Design the load-carrying piece of a 1U rack cable manager: it holds 48 cords of 6 mm, 30 N in all. Sizes in mm from post face and panel centre. EIA-310 panel 482.6 x 43.65; M6 holes at x ±232.55, heights 0 and ±15.875; 450 between posts. An upper ABS piece, 7.7 forward to 5.7 behind, completes the back above height 10. The joint is flat to x ±212.5, then rises outward at 65 degrees. It has rebates 1.2 wide and deep round three openings, 5.4 forward to 3.4 behind: x ±78.7, and ±163.3 to ±217.3. Shared rear passages, 80 x 27, centre on x ±121. A snap-on cover turns 115 degrees about a line 73.5 forward and 18.5 down; its 1.5 thick lip runs at radius 1.5, its rib at 6.6 about a centre 0.4 further forward. V-0, 50 °C; 50,000 a year.

The cords' weight must reach the screws without crossing a joint, so the finger row, back and both ears are one injection moulding in ABS V0.

Eleven fingers and two end guides make 12 slots, four cords to each. 2.5 N at the neck of each 14.5 x 3.5 mm blade gives about 4 MPa. Heads 29.5 mm wide leave 4.7 mm mouths, which hold 6 mm cords in.

Against the row's twist, the back is a hollow box with 2.3 mm walls at the joint. A 1 mm tongue enters each rebate; its extra 0.4 mm melts in an ultrasonic weld.

The two outermost fingers carry the cover: a bar for the lip, three knuckles for the rib, and lugs that stop it at 115 degrees.

The mould opens square to the row, with 0.6 degrees of draft on the deep walls. The ears, 3 mm thick with 11 x 7 mm slots, need a slide on each face.

The part in CadQuery (millimetres):

```python
"""Body. The back with both ears and the lower row, which carries the cords. It is built upside down."""

import cadquery as cq
from math import atan, cos, radians, sin, tan

WIDTH, HEIGHT = 482.6, 43.65
HOLE_SPAN, HOLE_PITCH, HOLE_LENGTH, HOLE_WIDTH = 465.1, 15.875, 11, 7
BACK, EAR_RADIUS = 3, 3.5
TOP = HEIGHT / 2
PLAY = 0.1
DRAFT, TAPER, SHUT_OFF = 0.6, 1, 4  # degrees, on the back's deep walls, on the others, and where steel shuts on steel
BAND_LENGTH, BAND_DEPTH, RIM, RIB = 440, 6, 2, 1.5
RIBS_AT = (0, 31, 62.5, 97, 122, 148, 192.5, 216.5)
POCKET_DEPTH = 2.5
FACE, FACE_LENGTH, FACE_RADIUS = 8, 425, 4
WALL = 2.3  # the back is a closed box, which keeps the loaded row from twisting it
WINDOW_AT, WINDOW_LENGTH, WINDOW_RADIUS, WINDOW_RIM = 121, 80, 3, 1.5
WINDOW_HEIGHT = 27
SEAM = 10  # the seam with the upper piece lies this far above the panel's centre, so at z = -10 here
LID_LENGTH, SCARF = 436, 65  # past the guides it rises at that angle, and leaves the ears whole
TONGUE, TONGUE_HEIGHT = 1, 1.2  # step joint round each cell of the box
MELT = 0.4  # the tongue's crest and the scarfs are drawn as moulded: so much of them melts into the weld
FALL = (TOP + SEAM) * tan(radians(DRAFT))
FINGERS, PITCH = 11, 34.2
ROW_OUT, BLADE = 20, 3.5
BLADE_WIDTH, HEAD_WIDTH, TIP_WIDTH = 14.5, 29.5, 23
SLOT_ROOT, NECK, HEAD = 14, 60.5, 65
SLOT_RADIUS, EDGE, ROOT_FILLET = 4, 0.8, 1
ROW_IN = ROW_OUT - BLADE
FINGERS_AT = [(i - (FINGERS - 1) / 2) * PITCH for i in range(FINGERS)]
HINGES_AT = (FINGERS_AT[0], FINGERS_AT[-1])
GUIDE_AT, GUIDE_WIDTH, GUIDE_HEIGHT, GUIDE_FRONT, GUIDE_RADIUS, GUIDE_WALL = 205, 20, 8, 68.5, 7, 1.8
TAB_LENGTH, TAB = 4.5, 2.5
PIVOT_DEPTH, PIVOT_HEIGHT, OPENING = 73.5, 18.5, 115
HINGE = cq.Plane(origin=(0, -PIVOT_DEPTH, PIVOT_HEIGHT), xDir=(0, -1, 0), normal=(-1, 0, 0))
REAR, OUTER, INNER = HEAD - PIVOT_DEPTH, ROW_OUT - PIVOT_HEIGHT, ROW_IN - PIVOT_HEIGHT
HOOK_FRONT, HOOK_DROP, HOOK_WALL, HOOK_RADIUS, SHOULDER, SLOPE = 4.3, 5.3, 1.7, 2.5, 1.5, 50
HOOK_CHAMFER = 0.8  # leads the cover's lip over the hooks
KNUCKLE_RADIUS, KNUCKLE, KNUCKLE_PITCH = 6.6, 2.6, 13
THROW = 0.4  # the knuckles' centre lies ahead of the hinge line, which eases the shut cover's rib
ROD, BAR = 1.5, 2  # radius of the bar's rear edge, and its depth in front
NOSE, NOSE_RADIUS = 0.5, 0.4  # its nose lies so far inside the hinge line, for the cover's lip to ride up
SEAT_WIDTH, SEAT_FRONT = 4.4, 0.7  # room for the cover's curl in each knuckle
LUG, LUG_PITCH, LUG_LAND = 2, 6.5, 0.8
LIP = 1.5
LIP_OUT = ROD + LIP
SEAT = LIP_OUT + 3 * PLAY


def along(part, places):
    copies = [part.val().moved(cq.Location((x, 0, 0))) for x in places]
    return cq.Workplane(obj=cq.Compound.makeCompound(copies))


def both_sides(part, x):
    return along(part, (-x, x))


def across(width, x=0):
    """The near end of a profile that runs across a finger, seen along the hinge line."""
    return cq.Workplane(HINGE).workplane(offset=x - width / 2)


def prism(points, width=2 * HEAD_WIDTH, x=0):
    """A polygon that runs across a finger."""
    return across(width, x).polyline(points).close().extrude(width)


def wedge(width, height, angle, foot):
    """A trapezoid that runs from the rear to the front; with a negative height it hangs from its foot."""
    crest = width / 2 - abs(height) / tan(radians(angle))
    return (
        cq.Workplane("XZ", origin=(0, 2 * FACE, 0))
        .polyline([(-width / 2, foot), (width / 2, foot), (crest, foot + height), (-crest, foot + height)])
        .close()
        .extrude(2 * PIVOT_DEPTH)
    )


def guide(wall=0):
    """An end guide, rounded toward the channel; with a wall, the trough in it."""
    rear, front = (BACK + wall / 3, GUIDE_FRONT - TAB) if wall else (BACK - GUIDE_WALL, GUIDE_FRONT)
    return (
        cq.Workplane("XY", origin=(0, -(rear + front) / 2, ROW_OUT))
        .rect(GUIDE_WIDTH - 2 * wall, front - rear)
        .extrude(wall - GUIDE_HEIGHT, taper=TAPER)
        .faces("<Z")
        .edges("<X or >X")
        .fillet(GUIDE_RADIUS - wall)
    )


def hook_hollow(grow=0):
    """The open side of a plain finger's hook, in which the cover's lip turns; grown by a wall, the hook's outside."""
    floor, lip, shoulder = HOOK_WALL - HOOK_DROP - grow, HOOK_FRONT - HOOK_WALL + grow, REAR + SHOULDER - grow / sin(radians(SLOPE))
    return (
        prism([(shoulder, OUTER), (shoulder + (OUTER - floor) / tan(radians(SLOPE)), floor), (lip - PLAY, floor), (lip + PLAY, OUTER)])
        .faces("<Z")
        .edges("<Y")
        .fillet(HOOK_RADIUS - HOOK_WALL + grow)
        .faces("<Z")
        .edges(">Y")
        .fillet(HOOK_RADIUS + grow)
    )


def hook():
    """The tip of a plain finger: it slopes into the channel, curls out again, and narrows to lead cords in."""
    front = -PIVOT_DEPTH - HOOK_FRONT - PLAY
    plan = [(-HEAD_WIDTH / 2, -HEAD), (-TIP_WIDTH / 2, front), (TIP_WIDTH / 2, front), (HEAD_WIDTH / 2, -HEAD)]
    level = cq.Workplane("XY", origin=(0, 0, ROW_IN))
    blade = level.polyline(plan).close().extrude(BLADE)
    curl = level.polyline(plan).close().extrude(-HOOK_DROP, taper=TAPER)
    side = (
        hook_hollow(HOOK_WALL)
        .union(prism([(REAR, OUTER), (REAR, INNER), (0, INNER), (0, OUTER)]))
        .cut(hook_hollow())
        .cut(prism([(0, 0), (2 * HOOK_FRONT, 0), (2 * HOOK_FRONT, 2 * OUTER), (0, 2 * OUTER)]))
        .edges("|X")
        .edges("<Y")
        .chamfer(HOOK_CHAMFER)
    )
    return blade.union(curl).intersect(side)


def seats():
    """A round-bottomed pocket in each knuckle, in which the cover's curl turns."""
    profile = (
        across(2 * HEAD_WIDTH)
        .moveTo(-SEAT, SEAT)
        .lineTo(-SEAT, 0)
        .threePointArc((0, -SEAT), (SEAT, 0))
        .lineTo(SEAT, SEAT)
        .close()
        .extrude(2 * HEAD_WIDTH)
    )
    return (
        cq.Workplane("XY", origin=(0, SEAT - PIVOT_DEPTH - SEAT_FRONT, ROW_OUT))
        .rarray(KNUCKLE_PITCH, 1, 3, 1)
        .rect(SEAT_WIDTH, 2 * SEAT)
        .extrude(-2 * SEAT, taper=SHUT_OFF)
        .intersect(profile)
    )


def hinge_head():
    """The tip of a hinge finger: a cross bar on three knuckles, and three lugs that stop the open cover."""
    lean, lug_top, nose, throat = radians(OPENING - 90), TOP - PIVOT_HEIGHT, THROW + KNUCKLE_RADIUS, (-SEAT, -NOSE)
    stop, ramp = -(LIP_OUT + PLAY / 5) / cos(lean) - lug_top * tan(lean), atan((ROD + NOSE) / nose)
    heel = KNUCKLE_RADIUS * cos(radians(45))
    rim = across(2 * HEAD_WIDTH).moveTo(THROW, 0).circle(KNUCKLE_RADIUS).extrude(2 * HEAD_WIDTH)
    # Knuckles: the cover's spring rib rides on their rims, and on the bar's nose when it is right open
    knuckle = wedge(KNUCKLE, -KNUCKLE_RADIUS - 1, 90 - TAPER, PIVOT_HEIGHT)
    knuckles = (
        rim.intersect(prism([(REAR, INNER), (REAR, -nose), (nose, -nose), (nose, -NOSE - BAR / 2), throat]))
        .union(prism([(REAR, INNER), (THROW - heel, -heel), throat]))
        .intersect(along(knuckle, (-KNUCKLE_PITCH, 0, KNUCKLE_PITCH)))
    )
    # The bar, with a ramp from its nose up to its round rear edge, behind which the cover's lip snaps; and the neck
    crest = (ROD * sin(ramp), ROD * cos(ramp))
    bar = (
        across(HEAD_WIDTH)
        .moveTo(0, -ROD)
        .threePointArc((-ROD, 0), crest)
        .lineTo(nose, -NOSE)
        .lineTo(nose, -NOSE - BAR)
        .lineTo(ROD, -ROD)
        .close()
        .extrude(HEAD_WIDTH)
        .intersect(rim)
        .edges("|X")
        .edges("<Y")
        .fillet(NOSE_RADIUS)
    )
    neck = prism([(REAR, OUTER), (REAR, INNER), (-SEAT, INNER), throat], HEAD_WIDTH)
    head = knuckles.union(bar).union(neck).cut(seats())
    for x in (-LUG_PITCH, 0, LUG_PITCH):
        head = head.union(prism([(REAR, OUTER), throat, (stop, lug_top), (stop - LUG_LAND, lug_top)], LUG, x))
    return head


def row():
    """Eleven fingers between two end guides."""
    blade, head, flank = BLADE_WIDTH / 2, HEAD_WIDTH / 2, GUIDE_AT - GUIDE_WIDTH / 2
    # Blades on a common root strip, their edges rounded for the cords
    level = cq.Workplane("XY", origin=(0, 0, ROW_IN))
    finger = (
        level.polyline([(-blade, -WALL), (-blade, -NECK), (-head, -HEAD), (head, -HEAD), (blade, -NECK), (blade, -WALL)])
        .close()
        .extrude(BLADE)
    )
    comb = (
        level.moveTo(0, -(WALL + SLOT_ROOT) / 2)
        .rect(2 * GUIDE_AT, SLOT_ROOT - WALL)
        .extrude(BLADE)
        .pushPoints([(-GUIDE_AT, -WALL - SLOT_ROOT), (GUIDE_AT, -WALL - SLOT_ROOT)])
        .rect(GUIDE_WIDTH - GUIDE_WALL, 2 * SLOT_ROOT)
        .extrude(BLADE)
        .union(along(finger, FINGERS_AT))
        .edges("|Z")
        .edges(cq.selectors.BoxSelector((-GUIDE_AT, -SLOT_ROOT - 1, 0), (GUIDE_AT, 1 - SLOT_ROOT, TOP)))
        .fillet(SLOT_RADIUS)
        .edges("not |Z")
        .edges(cq.selectors.BoxSelector((-flank - GUIDE_WALL, 1 - HEAD, 0), (flank + GUIDE_WALL, 1 - SLOT_ROOT, TOP)))
        .fillet(EDGE)
    )
    comb = comb.union(along(hook(), FINGERS_AT[1:-1])).union(along(hinge_head(), HINGES_AT))
    # Each guide has a tab that narrows the mouth of the first slot
    tab = (
        cq.Workplane("XY", origin=(0, TAB / 2 - GUIDE_FRONT, ROW_OUT))
        .placeSketch(cq.Sketch().rect(2 * TAB_LENGTH, TAB).vertices().fillet(EDGE))
        .extrude(-TAB, taper=TAPER)
    )
    return comb.union(both_sides(tab, flank)).union(both_sides(guide(), GUIDE_AT))


def back_plan(inset=0):
    """The back, seen from above."""
    band, face = BAND_LENGTH / 2, FACE_LENGTH / 2
    rear = band - (BACK + BAND_DEPTH) * tan(radians(TAPER))
    front = face - (FACE - BACK)
    points = [
        (-band, -BACK), (-face, -BACK), (-front, -FACE), (front, -FACE),
        (face, -BACK), (band, -BACK), (rear, BAND_DEPTH), (-rear, BAND_DEPTH),
    ]
    plan = cq.Face.makeFromWires(cq.Wire.makePolygon([cq.Vector(x, y, 0) for x, y in points], close=True))
    corners = [v for v in plan.Vertices() if abs(v.X) < face + PLAY]
    outline = plan.fillet2D(FACE_RADIUS, corners).outerWire()
    if inset:
        outline = outline.offset2D(-inset, "intersection")[0]
    return cq.Sketch().face(outline)


def cells(grow=0):
    """The three closed cells of the back, at the seam."""
    return (
        back_plan(FALL + WALL - grow)
        .push([(-WINDOW_AT, 0), (WINDOW_AT, 0)])
        .rect(WINDOW_LENGTH + 2 * (WALL - grow), 4 * FACE, mode="s")
        .reset()
    )


def pockets():
    """The room between the band's ribs, open outward."""
    ribs = sorted({side * x for x in RIBS_AT for side in (-1, 1)})
    room = cq.Workplane("XY", origin=(0, 0, TOP))
    for left, right in zip(ribs, ribs[1:]):
        room = room.moveTo((left + right) / 2, (BAND_DEPTH - RIM) / 2).rect(right - left - RIB, BAND_DEPTH - RIM)
    return room.extrude(-POCKET_DEPTH, taper=TAPER)


def shell():
    """A finger row on the hollow back, down to the foot."""
    foot = -TOP
    grow = (-SEAM - foot) * tan(radians(DRAFT))
    middle = (BAND_DEPTH - FACE) / 2
    hollow = (
        cq.Workplane("XY", origin=(0, 0, foot))
        .placeSketch(cells(grow))
        .extrude(ROW_IN - foot, taper=DRAFT)
        .pushPoints([(-WINDOW_AT, middle), (WINDOW_AT, middle)])
        .rect(WINDOW_LENGTH - WALL, FACE + BAND_DEPTH - 2 * (FALL + WALL))
        .extrude(ROW_IN - foot, taper=DRAFT)
        .cut(both_sides(guide(), GUIDE_AT))
    )
    piece = (
        cq.Workplane("XY", origin=(0, 0, TOP))
        .placeSketch(back_plan())
        .extrude(foot - TOP, taper=DRAFT)
        .cut(cq.Workplane("XY", origin=(0, -BACK - FACE / 2, ROW_OUT + TOP / 2)).box(BAND_LENGTH, FACE, TOP))
    )
    # Windows, with rounded rims
    window = (
        wedge(WINDOW_LENGTH + 2 * grow, WINDOW_HEIGHT / 2 - foot, 90 - DRAFT, foot)
        .edges("|Y and >Z")
        .fillet(WINDOW_RADIUS)
    )
    piece = (
        piece.cut(both_sides(window, WINDOW_AT))
        .edges(cq.selectors.BoxSelector((-GUIDE_AT, -2 * FACE, foot + PLAY), (GUIDE_AT, 2 * FACE, ROW_IN)))
        .edges("not |Y")
        .fillet(WINDOW_RIM)
    )
    # The row's root, rounded where its underside and the guides meet the back
    flank = GUIDE_AT - GUIDE_WIDTH / 2
    piece = (
        piece.union(row())
        .edges(cq.selectors.BoxSelector(
            (-BAND_LENGTH, -FACE - PLAY, ROW_OUT - GUIDE_HEIGHT - PLAY),
            (BAND_LENGTH, 1 - BACK, ROW_OUT - 2 * PLAY),
        ))
        .filter(lambda e: e.Center().z > ROW_IN - PLAY or abs(e.Center().x) > flank)
        .fillet(ROOT_FILLET)
    )
    return piece.cut(hollow).cut(pockets()).cut(both_sides(guide(GUIDE_WALL), GUIDE_AT))


def tongue():
    """The body's tongue round each cell. Its crest is the energy director of the weld."""
    seam = cq.Workplane("XY", origin=(0, 0, -SEAM))
    inside = seam.placeSketch(cells()).extrude(-TONGUE_HEIGHT - MELT)
    return (
        seam.placeSketch(cells(TONGUE))
        .extrude(-TONGUE_HEIGHT - MELT)
        .cut(inside)
        .faces("<Z")
        .edges()
        .chamfer(MELT)
    )


body = shell().cut(wedge(LID_LENGTH, TOP - SEAM, SCARF, -TOP)).union(tongue())

# Ears: EIA-310, for M6, 10-32 or 12-24 screws
ears = (
    cq.Workplane("XZ")
    .rect(WIDTH, HEIGHT)
    .extrude(BACK)
    .edges("|Y")
    .fillet(EAR_RADIUS)
    .cut(cq.Workplane("XZ").rect(BAND_LENGTH - 2 * RIB, HEIGHT).extrude(BACK))
    .cut(cq.Workplane("XZ").rarray(HOLE_SPAN, HOLE_PITCH, 2, 3).slot2D(HOLE_LENGTH, HOLE_WIDTH).extrude(BACK))
)

result = body.union(ears)
```
